- Narrows the beam of a 50 kV X-ray tube before it meets a sample.
- Sits in an aluminium vacuum chamber, in a 12 mm hole, 12 mm deep, that ends on the shoulder of a 9 mm hole.
- A filter wheel turns 3 mm above the hole's mouth, so nothing may stand out there.
- The X-rays start from a small spot on the axis, in or behind the middle of the tube's window, which is 8.5 mm above the mouth. The sample is 52 mm beyond the shoulder.
- The sample lies over a 32 mm window in the 1 mm floor of a stainless steel cup. The beam meets it at 45°, 4 mm to one side of the window's middle, and must not strike the steel.
- No load but handling; it must not work loose when the chamber is pumped and vented.
- 100 a year.

A plain bush does this, turned from brass, which stops X-rays far better than the aluminium around it. Along the beam there are 12 mm of brass, about 29 attenuation lengths at 50 keV.

The bore is 4.5 mm. Seen from the middle of the tube's window, the lower end limits the beam to 4.5 × 72.5 / 20.5 = 16 mm at the sample. On the slanting face the beam's far edge lands √2 × 7.96 / (1 − 2.25 / 20.5) = 12.6 mm from its middle, and the cup's window ends there at √(16² − 4²) = 15.5 mm, so the beam stays clear of the cup's floor.

A 6 mm bore would be too wide. Its beam would measure 21 mm, and the far edge would land at √2 × 10.6 / (1 − 3 / 20.5) = 17.6 mm. That strikes 2 mm of the steel, whose iron, chromium and nickel lines would pass for the sample's.

Its length fills the hole, so it ends flush under the filter wheel. The outside is 12.03 mm, a press fit that needs neither screw nor glue in the vacuum. A short taper on the leading end starts it straight, and the shoulder stops it.

Brass has a price here: it adds weak copper, zinc and lead lines to the spectrum, which a blank measurement must take off.

CAD program (FreeCAD, mm):

```python
"""Collimator."""

import FreeCAD as App
import Part
from FreeCAD import Vector

bush = Part.makeCone(5.6, 6.015, 0.5)
bush = bush.fuse(Part.makeCylinder(6.015, 12 - 0.5, Vector(0, 0, 0.5))).removeSplitter()
bush = bush.cut(Part.makeCylinder(2.25, 14, Vector(0, 0, -1)))

result = bush.removeSplitter()
Part.show(result)
```
